The mop pad of a floor robot hangs from a turntable, and an internal gear in that turntable drives it. The gear sits in a round seat, open from below and 6.5 mm deep, whose radius grows with the draft from 60.98 mm at the top to 61.07 mm at the mouth. Four upright keys stand in it at 61.3 mm radius, 90° apart, 2.4 mm in diameter at their lower ends and 2.57 mm at the top.

It is driven by a pinion of 32 teeth, module 0.8, 20° pressure angle, whose axis is 44.8 mm from the turntable's. The ratio is 4.5:1. A fixed housing of 56 mm radius stands inside the gear and must never touch it. The pad turns at up to about 90 rpm and takes 0.2 N m at most. The turntable's bearings allow a few tenths of a millimetre of play. Grease and some damp are present; 100,000 a year.

Ratio and pinion fix the teeth: 32 × 4.5 = 144, on a pitch radius of 57.6 mm. The load is small, 0.2/0.0576 = 3.5 N at the teeth, so plastic is plenty. Acetal slides well and wears slowly. Straight internal teeth come off a core, so the gear is injection moulded complete.

The space is tight on both sides. The teeth end at 56.88 mm radius, which leaves 0.88 mm to the fixed housing. Their roots lie at 58.8 mm, 0.4 mm beyond the pinion's tips. The rim behind them is 2.2 mm thick.

Because the turntable has some play, each tooth space is 0.2 mm wider than standard, so the mesh doesn't jam.

Outside, the ring is 61 mm in radius at its top, a tight fit in the seat, and slightly wider below for draft. Four notches take the turntable's keys, so the torque doesn't depend on the press fit. About 1.2 mm of rim remains there.

The model, in CadQuery:

```python
"""Ring gear."""

from math import acos, cos, degrees, pi, radians, sin, tan
import cadquery as cq


def polar(r, angle, centre=(0, 0)):
    return centre[0] + r * cos(radians(angle)), centre[1] + r * sin(radians(angle))


def circle_of(r, count, first=0):
    return [polar(r, first + 360 * k / count) for k in range(count)]


DRAFT = 0.75
SLOPE = tan(radians(DRAFT))
SPUR_M = 0.8
RING_TEETH = 144
RING_THINNING = 0.2
RING_FACE = 6.5
RING_R = 61
RING_KEY_D = 2.4


def posts(spots, root, tip, d, draft=DRAFT):
    """Round bosses or cored holes, d across at the tip and wider at the root by the draft."""
    wide, high = d + 2 * abs(tip - root) * tan(radians(draft)), abs(tip - root)
    lower, upper = (wide, d) if tip > root else (d, wide)
    post = cq.Solid.makeCone(lower / 2, upper / 2, high)
    return (
        cq.Workplane("XY")
        .pushPoints(spots)
        .eachpoint(lambda loc: post.moved(loc))
        .translate((0, 0, min(root, tip)))
    )


def gear_outline(module, teeth, addendum, dedendum, thinning):
    """Involute teeth, the first one on +x."""
    pitch_r = module * teeth / 2
    base, tip, root = pitch_r * cos(radians(20)), pitch_r + addendum * module, pitch_r - dedendum * module
    flank = (2 * root + tip) / 3

    def half_angle(r):
        involute = tan(acos(base / r)) - acos(base / r)
        return degrees((pi * module / 2 - thinning) / (2 * pitch_r) + tan(radians(20)) - radians(20) - involute)

    gear = cq.Workplane("XY").moveTo(*polar(root, -half_angle(root)))
    for k in range(teeth):
        middle = 360 * k / teeth
        if k > 0:
            gear = gear.lineTo(*polar(root, middle - half_angle(root)))
        gear = (
            gear.threePointArc(polar(flank, middle - half_angle(flank)), polar(tip, middle - half_angle(tip)))
            .lineTo(*polar(tip, middle + half_angle(tip)))
            .threePointArc(polar(flank, middle + half_angle(flank)), polar(root, middle + half_angle(root)))
        )
    return gear.close()


ring = (
    cq.Workplane("XZ")
    .polyline([
        (0, 0),
        (RING_R + RING_FACE * SLOPE, 0),
        (RING_R, RING_FACE - 0.5),
        (RING_R - 0.5, RING_FACE),
        (0, RING_FACE),
    ])
    .close()
    .revolve(360, (0, 0, 0), (0, 1, 0))
    .cut(gear_outline(SPUR_M, RING_TEETH, 1.5, 0.9, -RING_THINNING).extrude(RING_FACE))
    .cut(posts(circle_of(RING_R + 0.3, 4, 45), RING_FACE, 0, RING_KEY_D + 0.1))
)

result = ring
```
